An electronics chassis of 6 kg slides into a dry pressure bottle of 154 mm bore and needs an end plate at each end, one of them flat against the connector cap; a single design should serve both ends, 24 a year. Measured from the bottle's axis, with angles from the top, the cap has wire bores of 11.5 mm on a 54 mm radius at 22.5, 67.5 and 112.5 degrees to each side, a pressure sensor with a 17 mm hexagon on that radius at 157.5 to one side, the 5 mm bore of a relief plug at 157.5 to the other, M5 threads on a 67 mm radius at 45 and 135 to each side, and an earth terminal that reaches 13 mm from the centre. Two chassis bars end in M5 threads 64 mm to each side and 9 below the axis, and their ends cover the plate from 58 mm outward, between 3 and 31 below the axis; an M5 leak probe sits 67 mm below the axis at the far end, and jerks reach 3 g, or 180 N.

One plate for both ends has to work when it is turned round, so its hole pattern is the same left and right. It is laser-cut from 6 mm aluminium 6061, and the screw holes are drilled in a jig.

The 153 mm outside leaves 0.5 mm all round in the bore, so the free end is guided but still slides. Six 14 mm holes pass the wires and take rubber bushes, whose 18 mm flanges lie on the bars' side. On the 54 mm radius of the cap's bores the flanges of the two lowest would reach 58.9 mm to the side, and be pinched 0.9 mm deep under the bars' ends. These two holes therefore lie on a 52.5 mm radius: their flanges end at 57.5 mm, 0.5 mm clear of the bars, and the wires take up the step of 1.5 mm from the cap's bores. The sensor's hexagon measures 19.6 mm over its corners and passes a 21 mm window; a second window opposite keeps the relief plug's bore open, and the symmetry too. A 50 mm eye clears the earth terminal.

Four 5.5 mm holes fix the plate to the cap. The two bar screws are countersunk, because their heads would otherwise hold the plate off the cap. The hole for the leak probe lies at the bottom, where water would gather.

CAD program (build123d, mm):

```python
"""Chassis disc."""

from math import cos, radians, sin
from build123d import *

CLEARANCE = {3: 3.4, 4: 4.5, 5: 5.5, 6: 6.6, 8: 9, 10: 11, 16: 17.5}
SUNK_HEAD = 2.24  # ISO 10642, times the thread
PORT_R = 54
LOW_WIRE_R = 52.5  # the two lowest wire holes lie further in, so that their bushes' flanges clear the bars
TOW_PORT, ALTIMETER_PORT, ARRAY_PORTS, SENSOR_PORT, RELIEF_PORT = -22.5, 22.5, [67.5, -67.5, -112.5, 112.5], 157.5, -157.5
SOCKET_PORTS = [TOW_PORT, ALTIMETER_PORT, *ARRAY_PORTS]
DISC_R, DISC_T, DISC_WINDOW_D, DISC_WIRE_D, DISC_EYE_D = 76.5, 6, 21, 14, 50
DISC_SCREWS = [(67, a) for a in (-135, -45, 45, 135)]
PROBE_SPOT = (67, 180)
BAR_SIDE = 12
BAR_Y = 64
DECK_T = 6
BAR_Z = -(DECK_T + BAR_SIDE) / 2


def axial(x, spot, way=1):
    """On a face across the x axis at spot = (radius, angle), with z pointing along x, toward the cap (way 1), or against it (-1)."""
    return Pos(x, spot[0] * sin(radians(spot[1])), spot[0] * cos(radians(spot[1]))) * Rot(0, 90 * way, 0)


def sunk(d, depth, below=0):
    """A hole for a countersunk screw whose head lies `below` the face."""
    CounterSinkHole(CLEARANCE[d] / 2, SUNK_HEAD * d / 2 + below, depth, 90)


def half_section(outside, bore=None, axis="z"):
    bore = bore or [(outside[0][0], 0), (outside[-1][0], 0)]
    with BuildSketch(Plane.XY if axis == "x" else Plane.XZ) as section:
        Polygon(*[(s, r) if axis == "x" else (r, s) for s, r in outside + bore[::-1]], align=None)
    return section.sketch


with BuildPart() as disc:
    revolve(half_section([(0, DISC_R), (DISC_T, DISC_R)], [(0, DISC_EYE_D / 2), (DISC_T, DISC_EYE_D / 2)], "x"), Axis.X)
    wires = [(LOW_WIRE_R if abs(a) > 90 else PORT_R, a) for a in SOCKET_PORTS]
    windows = [(PORT_R, a) for a in (SENSOR_PORT, RELIEF_PORT)]
    for d, spots in ((DISC_WIRE_D, wires), (DISC_WINDOW_D, windows), (CLEARANCE[5], DISC_SCREWS), (5, [PROBE_SPOT])):
        with Locations(*[axial(0, spot) for spot in spots]):
            Hole(d / 2)
    with Locations(*[Pos(0, y, BAR_Z) * axial(DISC_T, (0, 0)) for y in (-BAR_Y, BAR_Y)]):
        sunk(5, DISC_T + 1)

result = disc.part
```
